Please design the housing at the end of a spraying drone's arm. It holds the rotor motor and its electronic drive, and it must work either way up. The origin is where the motor's axis crosses the arm's; x points outward, z to the motor.

- Arm: carbon tube, 50 mm, ending at x -96, with a cross hole at x -108 for an M6 locating screw. A clamp collar, 58 mm bore and 52 mm long, closes the joint from x -183 to -131.
- Motor: foot on z 42, with a 48 mm spigot and four M6 screws from below on a 60 mm circle. It needs cooling air and three 6 mm leads.
- Drive: 66 mm along x, 120 across, 42 high, four M4 on 82 x 80 mm. It must shed its heat.
- Closing plate on z -30, or under an upright pod the flange of a hollow spray lance: six M4 at (69, ±28.5), (-28.5, ±69), (-106, ±33).
- A navigation lens each side facing back, 8 mm thick, 22 deep, with a 40 mm back radius.

Thrust reaches 600 N and torque 35 N m. Spray gets everywhere. 800 a year.

Heat decides the material. The drive has no other cooler, so the pod is its heat sink, milled from a 6061 block in three set-ups. Casting would save chips, but the motor's spigot hole and the tube's seat would need the same machining.

The body is 148 mm across flats and 72 mm high. The room is cut from below to z 28, where two ledges take the drive in thermal paste. Between them it goes on to z 37 and leaves a 5 mm deck for the motor's screws. Six 16 mm holes in the deck let air through and drain an inverted pod; three also pass the motor's leads. An upright pod drains into the lance, whose foot is closed by the nozzle body, so that water would rise round the spray motor there. The lance's designer is therefore asked for a 5 mm hole through its wall, on the side toward the hub, with its lower edge level with the nozzle body's top.

The tube is bonded in a seat 88 mm long with 0.1 mm of play. Round it stands a 58 mm spigot with two 4 mm slits. They run 11 mm past the collar, so the collar bears only on metal that can close. The M6 screw in the tail sets the tube's angle. A slot in each rear flank takes a lens.

CAD program (CadQuery, mm):

```python
"""Pod."""

import math
import cadquery as cq

CLEAR = {3: 3.4, 4: 4.5, 5: 5.5, 6: 6.6, 8: 9, 10: 11}
PITCH = {3: 0.5, 4: 0.7, 5: 0.8, 6: 1, 8: 1.25, 10: 1.5}
SLIP = 0.1  # on the diameter of a seat
PEG_SEAT = (11, 3)
TUBE_D = 50
POD_FLATS, POD_BOTTOM, POD_TOP, POD_DECK, POD_CORNER = 148, -30, 42, 5, 6
TAIL_X, TAIL_W, TAIL_SCREW_X = -118, 72, -108
SPIGOT_D, SPIGOT_X, SLIT_W, SLIT_END = 58, -184, 4, -122  # the slits run on 11 past the collar, which so bears only on what can close
TUBE_END, POD_SEAT = -96, TUBE_D + SLIP  # the tube is bonded over the whole seat, and the collar is drawn up while the epoxy is wet
ROOM_R, ROOM_LEAN, ROOM_BACK, ROOM_CORNER = 70, 110, -92, 11  # ROOM_LEAN: where the round front runs out into the straight flanks
LEDGE_Y, LEDGE_Z = 30, 28  # the drive lies on these ledges in thermal paste, and the pod is its heat sink
VENT_D, VENT_R, VENT_ANGLES = 16, 53, (-22, 0, 22, 158, 180, 202)  # the phase leads rise through the first three
LIGHT_AT, LIGHT_Z, LIGHT_T, LIGHT_R, LIGHT_DEPTH = 43, 6, 8, 40, 22  # a lens in each flank of the tail, lit by the drive; LIGHT_AT: along the flank
COVER_SCREWS = [(x, side * y) for x, y in ((69, 28.5), (-28.5, 69), (-106, 33)) for side in (1, -1)]
DRIVE_GRID = (82, 80)
FOOT_PCD = 60
FOOT_SPIGOT = 48
SIDES = (-1, 1)


def sin(a):
    return math.sin(math.radians(a))


def cos(a):
    return math.cos(math.radians(a))


def tan(a):
    return math.tan(math.radians(a))


def polar(r, a):
    return r * cos(a), r * sin(a)


def circle(pcd, count, start=0):
    return [polar(pcd / 2, start + 360 * i / count) for i in range(count)]


def grid(size, at=(0, 0)):
    return [(at[0] + i * size[0] / 2, at[1] + j * size[1] / 2) for i in SIDES for j in SIDES]


def tapped(d, full):
    """A blind thread going up from the origin, with the tap drill's run-out above it."""
    core, deep = (d - PITCH[d]) / 2, full + 3 * PITCH[d]
    return (
        cq.Workplane("XZ")
        .polyline([(0, 0), (d / 2, 0), (d / 2, full), (core, full), (core, deep), (0, deep + core / tan(59))])
        .close()
        .revolve(360, (0, 0, 0), (0, 1, 0))
    )


FOOT_SCREWS = circle(FOOT_PCD, 4, 45)
VENTS = [polar(VENT_R, a) for a in VENT_ANGLES]
DRIVE_SCREWS = grid(DRIVE_GRID)
TAIL_BORE = 44  # the tube ends against the shoulder round it
COVER_THREAD = 10
DRIVE_THREAD = 7
POD_SIDE = POD_FLATS / 2 * tan(22.5)
FLANK = math.degrees(math.atan2(POD_FLATS / 2 - TAIL_W / 2, -TAIL_X - POD_SIDE))
LIGHT_OUT = LIGHT_R - LIGHT_DEPTH  # the lens's centre lies this far outside the flank
LIGHTS = [
    (
        -POD_SIDE - LIGHT_AT * cos(FLANK) - LIGHT_OUT * sin(FLANK),
        s * (POD_FLATS / 2 - LIGHT_AT * sin(FLANK) + LIGHT_OUT * cos(FLANK)),
    )
    for s in SIDES
]
LIGHT_SLOT = LIGHT_T + 0.2


def pod_block():
    a, b = POD_FLATS / 2, POD_SIDE
    half = [(a, b), (b, a), (-b, a), (TAIL_X, TAIL_W / 2)]
    return (
        cq.Workplane("XY", origin=(0, 0, POD_BOTTOM))
        .polyline(half + [(x, -y) for x, y in reversed(half)])
        .close()
        .extrude(POD_TOP - POD_BOTTOM)
        .edges("|Z and (not <X)")
        .fillet(POD_CORNER)
    )


def pod_room(z0, z1, half_width=None):
    """The room for the drive; above the drive's ledges it is narrower."""
    x, y = polar(ROOM_R, ROOM_LEAN)
    back = (ROOM_R - ROOM_BACK * cos(ROOM_LEAN)) / sin(ROOM_LEAN)
    room = (
        cq.Workplane("XY", origin=(0, 0, z0))
        .moveTo(x, y)
        .threePointArc((ROOM_R, 0), (x, -y))
        .lineTo(ROOM_BACK, -back)
        .lineTo(ROOM_BACK, back)
        .close()
        .extrude(z1 - z0)
    )
    if half_width:
        strip = cq.Workplane("XY", origin=(0, 0, z0)).rect(4 * ROOM_R, 2 * half_width).extrude(z1 - z0)
        return room.intersect(strip).edges("|Z").fillet(ROOM_CORNER)
    return room.edges("|Z and <X").fillet(ROOM_CORNER)


seat = POD_SEAT / 2
spigot = cq.Workplane("YZ", origin=(SPIGOT_X, 0, 0)).circle(SPIGOT_D / 2).extrude(TAIL_X - SPIGOT_X)
bore = (
    cq.Workplane("XY")
    .polyline([(SPIGOT_X, 0), (SPIGOT_X, seat + 1), (SPIGOT_X + 1, seat), (TUBE_END, seat), (TUBE_END, TAIL_BORE / 2),
               (-ROOM_R, TAIL_BORE / 2), (-ROOM_R, 0)])
    .close()
    .revolve(360, (0, 0, 0), (1, 0, 0))
)
# two slits let the collar close the spigot on the tube
slits = (
    cq.Workplane("XY")
    .center(SPIGOT_X, 0)
    .slot2D(2 * (SLIT_END - SPIGOT_X) + SLIT_W, SLIT_W)
    .extrude(SPIGOT_D, both=True)
)
part = (
    pod_block()
    .union(spigot)
    .cut(pod_room(POD_BOTTOM, LEDGE_Z))
    .cut(pod_room(LEDGE_Z, POD_TOP - POD_DECK, LEDGE_Y))
    .cut(bore)
    .cut(slits)
)

for d, points in ((FOOT_SPIGOT, [(0, 0)]), (CLEAR[6], FOOT_SCREWS), (VENT_D, VENTS)):
    part = part.cut(
        cq.Workplane("XY", origin=(0, 0, LEDGE_Z)).pushPoints(points).circle(d / 2).extrude(POD_TOP - LEDGE_Z)
    )

tail_seat = cq.Workplane("XY", origin=(TAIL_SCREW_X, 0, POD_TOP))
part = part.cut(tail_seat.circle(PEG_SEAT[0] / 2).extrude(-PEG_SEAT[1]))
part = part.cut(tail_seat.circle(6 / 2).extrude(-POD_TOP))

part = part.cut(
    cq.Workplane("XY", origin=(0, 0, LIGHT_Z - LIGHT_SLOT / 2)).pushPoints(LIGHTS).circle(LIGHT_R).extrude(LIGHT_SLOT)
)

for thread, points, z in ((COVER_THREAD, COVER_SCREWS, POD_BOTTOM), (DRIVE_THREAD, DRIVE_SCREWS, LEDGE_Z)):
    hole = tapped(4, thread)
    for x, y in points:
        part = part.cut(hole.translate((x, y, z)))

result = part
```
